Inside a telescopic shaft, this part ends the inner tube, keeps that end centred in the carbon outer tube, and carries a crash buffer for either end of the stroke. Measured from the inner tube's end, the tube's bore is 17 mm and a 4 mm cross pin passes 12 mm below. The outer tube's bore is 26 mm. Each buffer is a honeycomb sleeve, 25 mm outside, 18 inside and 33 long, and crushes at 2.4 kN; the lower one stands on a 1.5 mm washer. With the shaft fully closed, the outer tube's floor is 77 mm above the datum. Crushed buffers must be replaceable. We build 200 a year.

The plug slides in a carbon tube, so I turn it from PET, which does not score the bore. The 25.7 mm head leaves 0.3 mm of play there. Below it a 17.8 mm neck, 34.5 mm long, takes one buffer and its washer. The head ends at 44 mm, so the second buffer on top just reaches the floor at 44 + 33 = 77 mm. A peg 7 mm long centres it, and glue keeps it from hopping off as the shaft moves.

A 16.8 mm spigot, 24 mm long, goes into the inner tube and is held by the cross pin alone, without glue, so that the plug comes out when a buffer is spent. When the shaft is pulled open the pin carries the whole 2.4 kN: 36 MPa on 4 × 16.8 mm of plastic, and 16 MPa of tension in the section beside it. The buffer presses on the head with 10 MPa.

The part in build123d (millimetres):

```python
"""Guide plug. Runs in the outer tube, and carries the buffers for both ends of the slide. It is pinned and not bonded, so that they can be changed."""

from build123d import *

SHAFT_SPAN = (586, 986)  # between the cardans, from buffer to buffer; the workspace takes 596 to 976
LEAD = 0.5
BOND = 0.2  # play of spigot, neck and peg, on the diameter
FORK_SHOULDER = 22
OUTER_BORE = 26
INNER_D = 20
INNER_BORE = 17
GUIDE_L = 40
PLUG_SPIGOT, PLUG_PLAY, PLUG_PEG = 24, 0.3, 7
TUBE_PIN = 4
CUSHION, CUSHION_STROKE, CUSHION_WASHER = (25, 18, 33), 25, 1.5  # outside, bore, length
GUIDE_END = SHAFT_SPAN[0] - FORK_SHOULDER - CUSHION_STROKE
OUTER_END = GUIDE_END - GUIDE_L
INNER_END = SHAFT_SPAN[1] - OUTER_END  # from the lower cardan
PLUG_NECK = CUSHION_WASHER + CUSHION[2]
PLUG_TOP = SHAFT_SPAN[0] - FORK_SHOULDER - CUSHION[2] - INNER_END


def rounded_outline(points):
    """A face through points (x, y) or (x, y, corner radius)."""
    with BuildSketch(mode=Mode.PRIVATE) as outline:
        with BuildLine():
            Polyline(*[p[:2] for p in points], close=True)
        make_face()
        for x, y, radius in (p for p in points if len(p) > 2):
            fillet(outline.vertices().sort_by_distance((x, y, 0))[0], radius)
    face = outline.sketch_local.face()
    return face if face.normal_at().Z > 0 else -face


def drills(points, d, z0, z1, plane=Plane.XY):
    """Cylinders from z0 to z1 of a plane, to be subtracted as holes."""
    return [plane.location * Pos(x, y, min(z0, z1)) * Solid.make_cylinder(d / 2, abs(z1 - z0)) for x, y in points]


def plug_profile():
    """Spigot, the opening buffer's neck, head, and the closing buffer's peg."""
    spigot, neck, head, top = (INNER_BORE - BOND) / 2, (CUSHION[1] - BOND) / 2, (OUTER_BORE - PLUG_PLAY) / 2, PLUG_TOP
    return [(spigot - LEAD, -PLUG_SPIGOT), (spigot, LEAD - PLUG_SPIGOT), (spigot, 0), (neck, 0), (neck, PLUG_NECK), (head, PLUG_NECK),
            (head, top - 1), (head - 1, top), (neck, top), (neck, top + PLUG_PEG - LEAD), (neck - LEAD, top + PLUG_PEG)]


outside = plug_profile()
with BuildPart() as plug:
    revolve(Plane.XZ * rounded_outline([(0, outside[0][1]), *outside, (0, outside[-1][1])]), Axis.Z)
    add(drills([(0, -PLUG_SPIGOT / 2)], TUBE_PIN, -INNER_D, INNER_D, Plane.YZ), mode=Mode.SUBTRACT)

result = plug.part
```
